An idler gear in a bean sheller's roller drive turns on a fixed post, held from one side only by a steel plate. Take the plate's outer face as zero and measure inward.

The plate is 6.35 mm thick, with a reamed 12.00 mm hole. The gear's bronze bush has a bore of 12.01 mm and sits from 6.6 to 18.6 mm. A coupling disc slides sideways across the post's end at 20.1 mm, and must never touch it. On the outer side a sheet cover leaves 8 mm.

In a jam the teeth push on the gear with 1,360 N, centred at 12.1 mm. Normal speed is 116 r/min, greased, with some damp. The post must not turn or creep out of the plate. We build 300 machines a year, with one post each.

One turned pin does it. The seat is 12.04 mm in diameter and as long as the plate is thick, so it presses into the 12.00 mm hole with 0.04 mm of interference. A head of 15.875 mm, 2 mm thick, stops it against the plate's outer face, well inside the 8 mm available.

Beyond the plate the journal drops to 11.97 mm, which gives the bush 0.04 mm to run in. It ends at 18.6 mm, level with the bush and 1.5 mm short of the sliding disc. The tip has a 0.3 mm chamfer to lead the bush on.

The load acts 5.75 mm from the plate: 1,360 × 5.75 / 168 mm³ = 46 MPa. Strength is easy; wear and damp decide the material. I use stainless 420 bar, bought quenched and tempered. The head is the bar's own diameter, and journal and seat are cut in one chucking so that they run true.

The part in CadQuery (millimetres):

```python
"""Idler post. Pressed into the idler plate up to its head; the idler's bush runs on it"""

import cadquery as cq

POST_D = 11.97
POST_SEAT_D = 12.04
POST_HEAD_D = 15.875
POST_HEAD_T = 2
POST_PLAY = 0.25
IDLER_BUSH_L = 12
IDLER_PLATE_T = 6.35
POST_L = IDLER_PLATE_T + POST_PLAY + IDLER_BUSH_L


def turned(*points):
    """A round piece from its half section, (radius, z)."""
    return cq.Workplane("XZ").polyline(points).close().revolve(360, (0, 0), (0, 1))


POST_LINE = [
    (POST_D / 2 - 0.3, POST_L),
    (POST_D / 2, POST_L - 0.3),
    (POST_D / 2, IDLER_PLATE_T + POST_PLAY),
    (POST_SEAT_D / 2, IDLER_PLATE_T),
    (POST_SEAT_D / 2, 0),
]

result = turned(
    (0, POST_L),
    *POST_LINE,
    (POST_HEAD_D / 2, 0),
    (POST_HEAD_D / 2, -POST_HEAD_T),
    (0, -POST_HEAD_T),
)
```
